Each guide roller of a carriage hangs below its plate, and something must hold it at the right height.

The spacing from the plate's underside to the roller's inner ring is 23.05 mm. A stud of 11.98 mm passes through and clamps the stack with 8 kN. The hole in the aluminium plate is 14 mm in diameter, and the stud may sit 0.8 mm off its centre. The roller's inner ring is 18 mm outside and 12 mm inside; the rest of the roller turns and must not be touched. The rod pushes the roller sideways with up to 690 N, 31 mm below the plate, and the joint must not open. 1,600 a year.

A plain turned sleeve does this, and at 1,600 a year free-cutting steel suits bar turning.

The outside is 18 mm, the full width of the inner ring and no more, so it stays off the turning parts. The bore is 12.1 mm, an easy fit on the stud. The length is the spacing itself, 23.05 mm.

The plate end is the critical face, because the 14 mm hole takes away support. Inside the 0.3 mm edge chamfer, a ring from 14 to 17.4 mm remains, 84 mm². The clamp presses it with 8,000/84 = 95 MPa. The side load bends the joint with 690 × 31 = 21 N m, which relieves one edge by about 71 MPa, so with the stud centred the joint stays closed. With the stud 0.8 mm off centre, the narrowest land is still 0.9 mm, but the pressure is uneven, so that case is to be tested.

The model, in CadQuery:

```python
"""Stand-off."""

import cadquery as cq

SMALL_EDGE = 0.3
ROD_Z = 50.5
ROLLER_W = 15.9
STANDOFF_D, STANDOFF_BORE = 18, 12.1
TOP_Z = 101.5
PLATE_T = 20
STANDOFF_L = TOP_Z - PLATE_T - ROD_Z - ROLLER_W / 2

result = (
    cq.Workplane("XY")
    .circle(STANDOFF_D / 2)
    .circle(STANDOFF_BORE / 2)
    .extrude(STANDOFF_L)
    .faces("<Z or >Z")
    .edges()
    .chamfer(SMALL_EDGE)
)
```
